Close the underside of a thruster's steering gearbox and carry the lower of its two bearings; 40 a year. With the column's axis as origin, the housing's face spans x = -62 to 332 and y = ±100 mm, and a frame member touches its side. It has a sealing cord round the gears, M8 threads at x = -45 and 305, y = ±75, and 8 mm dowels standing out 12 mm at (10, 80) and (260, -80). The bearing is 60 × 78 × 10 mm, with a 60 × 72 × 8 mm lip seal below it, on a 60 mm turning sleeve. A circuit board with 3.2 mm holes at (150, ±58) and (280, 0) lies on the inner face. The bearing brings 0.4 kN sideways, and 5.4 kN if a grounding bends the column. Spray comes from below.

Both bearings must share one axis, so the seat, the dowel holes and the joint face are milled in one set-up. I use 6061 aluminium, 25 mm thick, to the housing's own outline of 394 × 200 mm.

That thickness holds everything in line: 10 mm for the bearing, 9 mm for the seal, and a 6 mm floor with a 62 mm hole that clears the sleeve. The bearing seat is 77.98 mm, slightly tight, because the load turns with the column and would make a loose outer ring creep.

If the dowel beside the bearing took the whole 5.4 kN, it would press on the aluminium with 5,400 / (8 × 12) = 56 MPa, which is safe. Four 9 mm holes pass the M8 screws. The board's M3 threads are blind, so no water follows them in. Anodising protects the surface, and the underside's edges are broken.

The part in CadQuery (millimetres):

```python
"""Steering cover."""

import cadquery as cq

BOTH = (-1, 1)
LOWER_BRACE_AT = 2380
BRACE = 70  # the lower braces carry thrusters and bumpers, and are of a larger section
BRACE_IN = LOWER_BRACE_AT - BRACE / 2
CLEAR = {3: 3.4, 4: 4.5, 5: 5.5, 6: 6.6, 8: 9, 10: 11, 12: 13.5, 16: 17.5}  # ISO 273 medium
PITCH = {3: 0.5, 4: 0.7, 5: 0.8, 6: 1, 8: 1.25, 10: 1.5, 12: 1.75, 16: 1.5, 22: 1.5, 24: 1.5}  # from M16 on, the fine threads of glands and panel parts
COLUMN_AT = 2245
COVER_T = 25
HOUSING_FROM, HOUSING_TO, HOUSING_W = -62, 332, 2 * (BRACE_IN - COLUMN_AT)
BEARING_D = 78
BEARING_W = 10
BEARING_SEAT_D = BEARING_D - 0.02  # N7: the thrust turns with the column, so the outer rings are tight and the inner ones slide on
SEAL_D = 72
SEAL_SEAT_DEEP = 19
SLEEVE_HOLE_D = 62
COVER_SCREWS = [(x, y * 75) for x in (-45, 305) for y in BOTH]
DOWELS = [(10, 80), (260, -80)]
DOWEL_D = 8
DOWEL_DEEP = 12
STEER_BOARD_SCREWS = [(150, -58), (150, 58), (280, 0)]
LEAD_IN = 0.5
HOUSING_MID = (HOUSING_FROM + HOUSING_TO) / 2


def bearing_seat(z, way):
    """Seats for a bearing and its lip seal, sunk from the face at z."""
    steps = [(0, 0), (BEARING_SEAT_D / 2 + LEAD_IN, 0), (BEARING_SEAT_D / 2, LEAD_IN), (BEARING_SEAT_D / 2, BEARING_W), (SEAL_D / 2, BEARING_W),
             (SEAL_D / 2, SEAL_SEAT_DEEP), (SLEEVE_HOLE_D / 2, SEAL_SEAT_DEEP), (SLEEVE_HOLE_D / 2, COVER_T), (0, COVER_T)]
    return cq.Workplane("XZ").polyline([(r, z + way * deep) for r, deep in steps]).close().revolve(360, (0, 0), (0, 1))


result = (
    cq.Workplane("XY")
    .center(HOUSING_MID, 0)
    .rect(HOUSING_TO - HOUSING_FROM, HOUSING_W)
    .extrude(-COVER_T)
    .center(-HOUSING_MID, 0)
    .cut(bearing_seat(0, -1))
    .pushPoints(COVER_SCREWS)
    .hole(CLEAR[8])
    .pushPoints(DOWELS)
    .circle((DOWEL_D + 0.05) / 2)
    .cutBlind(-(DOWEL_DEEP + 1))
    # a tapped hole runs on at its core size
    .pushPoints(STEER_BOARD_SCREWS)
    .circle((3 - PITCH[3]) / 2)
    .cutBlind(-11)
    .pushPoints(STEER_BOARD_SCREWS)
    .circle(3 / 2)
    .cutBlind(-8)
)
```
